The hand lever of a switch turns between two of these side plates, which stand upright on a steel base on the cabinet's front panel.

- Pivot: an M8 bolt, 17 mm in front of the base and level with its middle. It clamps the pair onto a sleeve 12.8 mm long.
- The lever's outer discs have a 32.5 mm radius and run 0.4 mm from each plate.
- Detent, on the left side only: a 6 mm ball 23.5 mm above the pivot is pressed into holes in the disc. When the lever moves, the ball rides on the disc's face, and the plate must guide it sideways. Its spring sits in a steel boss, 14 mm across, permanently fixed to the plate's outside.
- The base's panel bolts are 45 mm above and below its middle, with 16 mm washers.
- Worst load: the pivot pulls away from the base with 2.75 kN, shared by both plates.
- Dry indoor air. 8,000 a year, two per switch.

Each plate carries half the pivot load and one of them also guides a ball. Both are blanked from 3 mm S235 by the same die; the steel welds readily to base and boss, and zinc follows.

The thickness comes from the ball. When it rides on the disc, its centre is 3 mm from the disc's face and so 2.6 mm into the plate. It therefore still bears on the wall of its 6.2 mm hole. A 2 mm plate would leave the centre outside.

Strength is no problem: 1375 N / (3 x 8 mm) = 57 MPa of bearing at the pivot bolt.

The outline is a half round of 33 mm radius on a straight foot. It covers the turning disc, leaves a 2.5 mm ledge beyond the boss for the weld, and ends 4 mm short of the washers on the panel bolts. The foot's edge is 17 mm from the pivot and 66 mm long, all of it available for welding.

The right-hand plate has the ball hole too, unused, which saves a second die.

The model, in CadQuery:

```python
"""Cheek."""

import cadquery as cq

PLAY = 0.2
CHEEK_T = 3
CHEEK_R = 33
CHEEK_HOLE = 8.3
STAND_OFF = 17
BALL_D = 6
DETENT_R = 23.5

cheek = (
    cq.Workplane("XY")
    .moveTo(0, CHEEK_R)
    .lineTo(-STAND_OFF, CHEEK_R)
    .lineTo(-STAND_OFF, -CHEEK_R)
    .lineTo(0, -CHEEK_R)
    .threePointArc((CHEEK_R, 0), (0, CHEEK_R))
    .close()
    .extrude(CHEEK_T)
)
cheek = cheek.cut(cq.Workplane("XY").circle(CHEEK_HOLE / 2).extrude(CHEEK_T))
cheek = cheek.cut(
    cq.Workplane("XY")
    .center(0, DETENT_R)
    .circle((BALL_D + PLAY) / 2)
    .extrude(CHEEK_T)
)

result = cheek
```
